Needed at 1.6 million a year: a plain bearing for the rotor shaft of a toy drone. The hardened steel shaft is 1.5 mm across and turns at up to 7,300 rpm, with a side load of about 1.1 N from its gear. In the upper position a steel washer of 4.0 mm outside diameter also runs against the bearing's end face and brings the rotor's lift, about 0.4 N, and the gear's push along the shaft, about as much again. The bearing is pressed into a round ABS boss 6.8 mm across, which needs at least 1 mm of wall, and may be up to 1.6 mm long. It must not turn in the plastic or split it, and nobody will ever oil it again.

Life without service asks for a bearing that carries its own oil, so bronze powder is pressed, sintered, sized and soaked. At this volume it is also the cheapest route, as the die gives the finished outline.

The bore is 1.54 mm, 0.04 mm over the shaft, and the length 1.5 mm. Even with the whole side load on one bush, the pressure is 1.1 / (1.5 x 1.5) = 0.5 MPa at a sliding speed of 0.57 m/s, which is light duty for oiled bronze.

The outside is 4.6 mm, pressed into a 4.51 mm seat, so the boss keeps 1.1 mm of wall. Twelve flutes, 0.2 mm deep, give the displaced plastic somewhere to flow. That lowers the strain in the boss and stops the bush from turning. The flutes reach in only to 4.2 mm across, so the 4.0 mm washer still runs on an unbroken face.

The bush is the same from both ends, so it cannot be fitted the wrong way round.

The model, in CadQuery:

```python
"""Bush."""

import cadquery as cq

SHAFT_D = 1.5
BUSH_D = 4.6
BUSH_LENGTH = 1.5
BUSH_PLAY = 0.04
BUSH_FLUTES, BUSH_FLUTE = 12, (0.2, 0.8)  # knurl: depth and diameter of a flute


def bush_outline():
    """Fluted, so that the plastic of its seat flows between the lands."""
    depth, d = BUSH_FLUTE
    return (
        cq.Sketch()
        .circle(BUSH_D / 2)
        .parray((BUSH_D + d) / 2 - depth, 0, 360, BUSH_FLUTES)
        .circle(d / 2, mode="s")
        .reset()
    )


def make_bush():
    return (
        cq.Workplane("XY")
        .placeSketch(bush_outline())
        .extrude(BUSH_LENGTH)
        .faces(">Z")
        .workplane(origin=(0, 0, BUSH_LENGTH))
        .hole(SHAFT_D + BUSH_PLAY)
    )


result = make_bush()
```
